- Spreads the force of an exoskeleton's knee bracket over the front of the shin, through padding.
- Force: 400 N, rising from a chair; the padding should see no more than 60 kPa.
- In front, a carrier 10 mm wide presses on it, with two M4 threads 26 mm above and below the middle. Between them a 38 mm belt runs round the shell's front.
- Behind lies a padded cuff, curved to the shin: about 40 mm radius on the side of the other leg and 42 mm on the drive's side, with a flat between them. Nothing hard may stand out toward it. Hook-and-loop tape, 1.5 mm thick when closed and stuck to the shell's inner face, holds it.
- Height free at the shin: 100 mm.
- Sweat and knocks.
- 200 a year.

At 60 kPa, 400 N needs 67 cm². A curved plate 84 mm high and about 84 mm across its inner face gives about 70, less its rounded corners.

It is 5052-H32 sheet, 3.42 mm thick, laser-cut and then rolled. This alloy takes the bend easily, and the radii of some 41 and 43 mm are twelve times the thickness. Averaged over its height, the longer wing, 46 mm from the carrier's edge to its tip, bears 0.057 × 46² / 2 / (3.42² / 6) = 31 MPa.

A flat 15 mm wide stays between the two curves, so the 10 mm carrier seats fully. The wings turn 48° toward the other leg and 58° toward the drive, and hold the shin from both sides.

The two 4.5 mm holes are countersunk from the shin's side, so the screw heads lie flush under the padding. This is done in a jig after rolling. Corners of 14 mm radius keep the plate from digging into the pad. At the tip on the drive's side the belt turns some 30° over the plate's front edge, and a square one would fray it. So the front edges of both tips are rounded to 1 mm before anodising, over 54 mm of their height: 8 mm beyond the belt above and below. Anodising protects it from sweat.

CAD program (CadQuery, mm):

```python
"""Knee shell. x runs toward the drive, y back toward the shin, z up. The origin lies at the shell's mid-height, 75 from the screws toward the drive and 67 behind the inner face."""

from math import cos, radians, sin, sqrt
import cadquery as cq

WEB_T = 1.5
CUFF_R = 40  # the cuff's curve beside its buckle
DRIVE_X, DRIVE_R = -25, 42  # the cuff's side toward the drive, and its curve there
GATE_X = -75
CARRIER_SCREW_Z = 26
KNEE_FRONT = -66
SHELL_T = 3.42
SHELL_H = 84
SHELL_CORNER = 14
TIP_ROUND = (1, 54)  # radius and length, on the tips' front edges: the belt turns over them, and a square edge would fray it
SHELL_WRAP = (48, 58)
SHELL_TAIL = 2
SHELL = (WEB_T / 2, WEB_T / 2 + SHELL_T)

# Where each curve leaves the flat front, its way along x, radius and angle
BUCKLE_SIDE = (GATE_X - 7, -1, CUFF_R, SHELL_WRAP[0])
DRIVE_SIDE = (DRIVE_X - DRIVE_R, 1, DRIVE_R, SHELL_WRAP[1])


def spot(side, share, offset, tail=0):
    """Point at a share of a side's curve, offset toward the front, and tail further along the tangent."""
    x, way, r, wrap = side
    turn = radians(wrap * share)
    return (
        x + way * ((r + offset) * sin(turn) + tail * cos(turn)),
        KNEE_FRONT + r - (r + offset) * cos(turn) + tail * sin(turn),
    )


def tip_waste(side):
    """What the round takes from a tip's front edge."""
    r, length = TIP_ROUND
    front = SHELL[1]
    return (
        cq.Workplane("XY")
        .workplane(offset=-length / 2)
        .moveTo(*spot(side, 1, front, SHELL_TAIL - r))
        .threePointArc(
            spot(side, 1, front - r + r / sqrt(2), SHELL_TAIL - r + r / sqrt(2)),
            spot(side, 1, front - r, SHELL_TAIL),
        )
        .lineTo(*spot(side, 1, front + r, SHELL_TAIL + r))
        .close()
        .extrude(length)
    )


inner, outer = SHELL
shell = (
    cq.Workplane("XY")
    .workplane(offset=-SHELL_H / 2)
    .moveTo(*spot(BUCKLE_SIDE, 1, outer, SHELL_TAIL))
    .lineTo(*spot(BUCKLE_SIDE, 1, outer))
    .threePointArc(spot(BUCKLE_SIDE, 0.5, outer), spot(BUCKLE_SIDE, 0, outer))
    .lineTo(*spot(DRIVE_SIDE, 0, outer))
    .threePointArc(spot(DRIVE_SIDE, 0.5, outer), spot(DRIVE_SIDE, 1, outer))
    .lineTo(*spot(DRIVE_SIDE, 1, outer, SHELL_TAIL))
    .lineTo(*spot(DRIVE_SIDE, 1, inner, SHELL_TAIL))
    .lineTo(*spot(DRIVE_SIDE, 1, inner))
    .threePointArc(spot(DRIVE_SIDE, 0.5, inner), spot(DRIVE_SIDE, 0, inner))
    .lineTo(*spot(BUCKLE_SIDE, 0, inner))
    .threePointArc(spot(BUCKLE_SIDE, 0.5, inner), spot(BUCKLE_SIDE, 1, inner))
    .lineTo(*spot(BUCKLE_SIDE, 1, inner, SHELL_TAIL))
    .close()
    .extrude(SHELL_H)
)

# Round the tips' corners
shell = shell.edges().filter(lambda e: abs(e.Length() - SHELL_T) < 1e-3).fillet(SHELL_CORNER)

for side in (BUCKLE_SIDE, DRIVE_SIDE):
    shell = shell.cut(tip_waste(side))

# Carrier screws, countersunk from the inner face
screw_plane = cq.Plane(origin=(GATE_X, KNEE_FRONT - WEB_T / 2, 0), xDir=(1, 0, 0), normal=(0, 1, 0))
result = (
    shell.copyWorkplane(cq.Workplane(screw_plane))
    .pushPoints([(0, s * CARRIER_SCREW_Z) for s in (1, -1)])
    .cskHole(4.5, 8.96, 90)
)
```
